Welds and cores at the plug end of a mains cord have to be locked in place before its outer grip is moulded on, 200,000 times a year. Counting back from the plug's mouth and out from its middle, a rigid collar of 25 x 16 mm with open wells and four ports through its top and bottom runs from 22.5 to 27.5 mm; blade tags 4 mm wide reach 34.5, at 6.5 to either side and 4 down and at the centre 4 up, with strands welded on their upper faces, and 3.4 mm cores lead on to a 9.3 mm PVC jacket that starts at 46. The outer grip will be 29.2 x 21 mm as far as 50.6 and should have about 2 mm of thickness over this filler, and the cord may be pulled with 133 N.

Bonding to a PVC jacket calls for PVC, and a semi-rigid grade keeps the cores from shifting when the grip is shot over them. It is insert moulded onto the welded end.

The melt fills the collar's wells and ports, so it is keyed to the plug and shows at the ports, where the grip can fuse to it. Behind the collar the body is 23.2 mm wide and rises to 8.3 mm above the middle, which covers the earth core and leaves about 2 mm or more for the grip. It takes up much of the bulk, so the outer shot sinks less.

It tapers to 53 mm and holds 7 mm of jacket. Taking the whole pull alone, that bond sees 133 / (π x 9.3 x 7) = 0.65 MPa.

Three drafted pockets, 3.2 mm wide, lie opposite the welds. The grip fills them and is keyed lengthwise.

The part in FreeCAD (millimetres):

```python
"""C20 inner mould."""

import FreeCAD as App
import Part
from FreeCAD import Vector
from math import cos, radians, sin, tan

DRAFT = 1  # PVC mouldings, from their parting at z = 0
FINE_DRAFT = 0.6  # rigid mouldings, here the collar and its wells
CORD_D = 9.3
CORE_D = 3.4
WIRE_D = 1.65  # 41 strands, 2.08 mm2, drawn solid
CORE_CIRCLE = 1.9  # radius on which the cores lie, pressed together
LAY = {"line": 120, "neutral": -120, "earth": 0}  # degrees from the earth core
BARE = 1.2  # between a terminal and its core's insulation
CORE_LEAD, CORE_BEND = 2.7, 5  # the cores' bends between terminal and jacket
RECESS_DEPTH = 19.5
C20_POLES = {"line": (6.5, -4), "neutral": (-6.5, -4), "earth": (0, 4)}
BLADE_W, BLADE_T = 6, 2  # the pins of a C20
SHROUD_WALL, SHROUD_L = 1.5, 22.5
SHANK_L, TAG_L, TAG_W = 8, 7, 4  # the narrow tags leave room for the welding electrodes
WELD_L, WELD_W, WELD_H = 4, 2, 1  # the strands, compacted and resistance welded onto the tag
BLADE_END = RECESS_DEPTH + SHANK_L + TAG_L
COLLAR_W, COLLAR_H, COLLAR_L, COLLAR_R = 25, 16, 5, 2.5
PORT_X, PORT_L, PORT_W, PORT_PITCH = 24.4, 2.4, 6, 11  # through the collar: both shots fuse there, and lock the grip on
COLLAR_END = SHROUD_L + COLLAR_L
C20_END = 73.5
KEY_X, KEY_W, KEY_L = 29.5, 3.2, {"line": 15, "neutral": 15, "earth": 10}
C20_JACKET = 46
C20_INNER = [(COLLAR_END, 11.6, 7.3, -7.3, 2, 2), (32, 11.6, 8.3, -7.3, 3, 2), (38, 10.8, 8.3, -7, 4, 3), (48, 9.4, 6.8, -6.8, 4.5, 4.5),
             (50.5, 6.6, 6.5, -6.5, 6, 6), (53, 6.4, 6.4, -6.4, 6, 6)]
STUMP = 0.2
GATE_W = 2.2


def rounded(points, radii):
    """A wire through points, with a radius for each corner between its ends; 0 leaves a corner sharp."""
    curves = []
    start = points[0]
    for before, corner, after, r in zip(points, points[1:], points[2:], radii):
        if r == 0:
            curves.append(Part.LineSegment(start, corner))
            start = corner
            continue
        back = (before - corner).normalize()
        ahead = (after - corner).normalize()
        half = back.getAngle(ahead) / 2
        first = corner + back * (r / tan(half))
        middle = corner + (back + ahead).normalize() * (r / sin(half) - r)
        last = corner + ahead * (r / tan(half))
        curves += [Part.LineSegment(start, first), Part.Arc(first, middle, last)]
        start = last
    curves.append(Part.LineSegment(start, points[-1]))
    return Part.Wire([c.toShape() for c in curves])


def wedge(x1, x2, near, far):
    """A block from x1 to x2, whose ends are given as (y min, y max, z min, z max)."""
    block = Part.makeWedge(near[2], x1, near[0], far[0], far[2], near[3], x2, near[1], far[1], far[3])
    return block.rotated(Vector(0, 0, 0), Vector(1, 1, 1), -120)


def tapered_block(length, width, height, grow):
    """A block on z = 0, centred on the z axis, whose far end is larger by grow; it hangs if height is negative."""
    x, y = length / 2, width / 2
    far_x, far_y = x + grow / 2, y + grow / 2
    block = wedge(0, abs(height), (-y, y, -x, x), (-far_y, far_y, -far_x, far_x))
    return block.rotated(Vector(0, 0, 0), Vector(0, 1, 0), -90 if height > 0 else 90)


def both_sides(side):
    """An outline from the corners of its +y side, bottom first."""
    return [*side, *[(-y, z) for y, z in reversed(side)]]


def grip_section(x, half, top, bottom, upper_r, lower_r):
    """A rounded section whose sides lean in from the parting."""
    lean = tan(radians(DRAFT))
    points = both_sides([(half + bottom * lean, bottom), (half, 0), (half - top * lean, top)])
    points = [Vector(x, y, z) for y, z in points]
    # from the parting on the +y side, over the top and round
    return rounded(points[1:] + points[:2], [upper_r, upper_r, 0, lower_r, lower_r])


def end_draft(x, way):
    """The wedge that drafts an end face at x, which looks along way (1 or -1)."""
    lean = way * 15 * tan(radians(DRAFT))
    outline = [(x, 0), (x - lean, 15), (x + way * 5, 15), (x + way * 5, -15), (x - lean, -15), (x, 0)]
    wire = Part.makePolygon([Vector(px, -20, pz) for px, pz in outline])
    return Part.Face(wire).extrude(Vector(0, 40, 0))


def weld_end(pole):
    y, z = C20_POLES[pole]
    return BLADE_END, y, z + (BLADE_T + WELD_H) / 2


def core(pole):
    """A core's way from behind its terminal into the jacket, and straight on past this part's end."""
    x, y, z = weld_end(pole)
    angle = radians(LAY[pole])
    lay = CORE_CIRCLE * sin(angle), CORE_CIRCLE * cos(angle)
    start = Vector(x + BARE, y, z)
    points = [start, Vector(x + BARE + CORE_LEAD, y, z), Vector(C20_JACKET - CORE_LEAD, *lay), Vector(C20_END, *lay)]
    path = rounded(points, [CORE_BEND, CORE_BEND])
    profile = Part.Wire([Part.makeCircle(CORE_D / 2, start, Vector(1, 0, 0))])
    return path.makePipeShell([profile], True, False)


def c20_wire(pole):
    """Its stripped end is a flat, solid pad on the blade's tag."""
    x, y, z = weld_end(pole)
    pad = Part.makeBox(WELD_L, WELD_W, WELD_H, Vector(x - WELD_L, y - WELD_W / 2, z - WELD_H / 2))
    return Part.makeCylinder(WIRE_D / 2, BARE, Vector(x, y, z), Vector(1, 0, 0)).fuse(pad)


def blade_tail(pole):
    """x = 0 at the floor of the recess."""
    half, tag = BLADE_W / 2, TAG_W / 2
    side = [(0, half), (SHANK_L, half), (SHANK_L + half - tag, tag), (SHANK_L + TAG_L, tag)]
    outline = [Vector(x, -y, -BLADE_T / 2) for x, y in side]
    outline += [Vector(x, y, -BLADE_T / 2) for x, y in reversed(side)]
    tail = Part.Face(Part.makePolygon([*outline, outline[0]])).extrude(Vector(0, 0, BLADE_T))
    return tail.translated(Vector(RECESS_DEPTH, *C20_POLES[pole]))


def collar_block():
    y, z = COLLAR_W / 2, COLLAR_H / 2
    inset = COLLAR_L * tan(radians(FINE_DRAFT))
    return wedge(SHROUD_L, COLLAR_END, (-y, y, -z, z), (inset - y, y - inset, inset - z, z - inset))


def collar_wells():
    """One round each blade's tail, with barriers between them."""
    draft = COLLAR_L * tan(radians(FINE_DRAFT))
    r = COLLAR_R - SHROUD_WALL
    # the axes of the rounded corners
    y, z = COLLAR_W / 2 - COLLAR_R, COLLAR_H / 2 - COLLAR_R
    corner = Part.makeCone(r - draft, r, COLLAR_L, Vector(0, 0, 0), Vector(0, 0, 1), 90)
    corner = corner.rotated(Vector(0, 0, 0), Vector(1, 1, 1), 120)
    parts = []
    for side, up, turn in [(1, 1, 0), (-1, 1, 90), (-1, -1, 180), (1, -1, 270)]:
        middle, flank = [], []
        for inset in (draft, 0):
            wall = SHROUD_WALL / 2 + inset
            inner = 0 if up > 0 else wall  # the earth's well spans both sides
            reach = r - inset
            middle.append((*sorted([side * inner, side * y]), *sorted([up * wall, up * (z + reach)])))
            flank.append((*sorted([side * y, side * (y + reach)]), *sorted([up * wall, up * z])))
        parts += [
            wedge(SHROUD_L, COLLAR_END, *middle),
            wedge(SHROUD_L, COLLAR_END, *flank),
            corner.rotated(Vector(0, 0, 0), Vector(1, 0, 0), turn).translated(Vector(SHROUD_L, side * y, up * z)),
        ]
    return parts[0].multiFuse(parts[1:]).removeSplitter()


def collar_ports():
    """Two through the top of the collar and two through its bottom."""
    height = 1.5 * SHROUD_WALL
    grow = -2 * height * tan(radians(DRAFT))
    ports = []
    for way in (-1, 1):
        port = tapered_block(PORT_L, PORT_W, -way * height, grow)
        for y in (-PORT_PITCH / 2, PORT_PITCH / 2):
            ports.append(port.translated(Vector(PORT_X, y, way * COLLAR_H / 2)))
    return ports


def key_pocket(pole):
    y, z = C20_POLES[pole]
    length = KEY_L[pole]
    grow = 2 * abs(2 * z) * tan(radians(DRAFT))
    return tapered_block(length, KEY_W, -2 * z, grow).translated(Vector(KEY_X + length / 2, y, -z / 2))


mould = Part.makeLoft([grip_section(*row) for row in C20_INNER], True, True)
mould = mould.cut(end_draft(C20_INNER[-1][0], 1))

# it fills the collar's wells and ports
block = collar_block()
filling = collar_wells().multiFuse([port.common(block) for port in collar_ports()])
mould = mould.multiFuse(filling.Solids)

# pockets opposite each weld, which key the second shot
for pole in C20_POLES:
    mould = mould.cut(key_pocket(pole))

# the room that the shroud's trimmed gate takes
mould = mould.cut(Part.makeBox(2 * STUMP, GATE_W, GATE_W, Vector(COLLAR_END - STUMP, -GATE_W / 2, -GATE_W / 2)))

# the welded end, as the first shot meets it
mould = mould.cut(Part.makeCylinder(CORD_D / 2, C20_END - C20_JACKET, Vector(C20_JACKET, 0, 0), Vector(1, 0, 0)))
for pole in C20_POLES:
    mould = mould.cut(blade_tail(pole)).cut(c20_wire(pole)).cut(core(pole))

result = mould.removeSplitter()
Part.show(result)
```
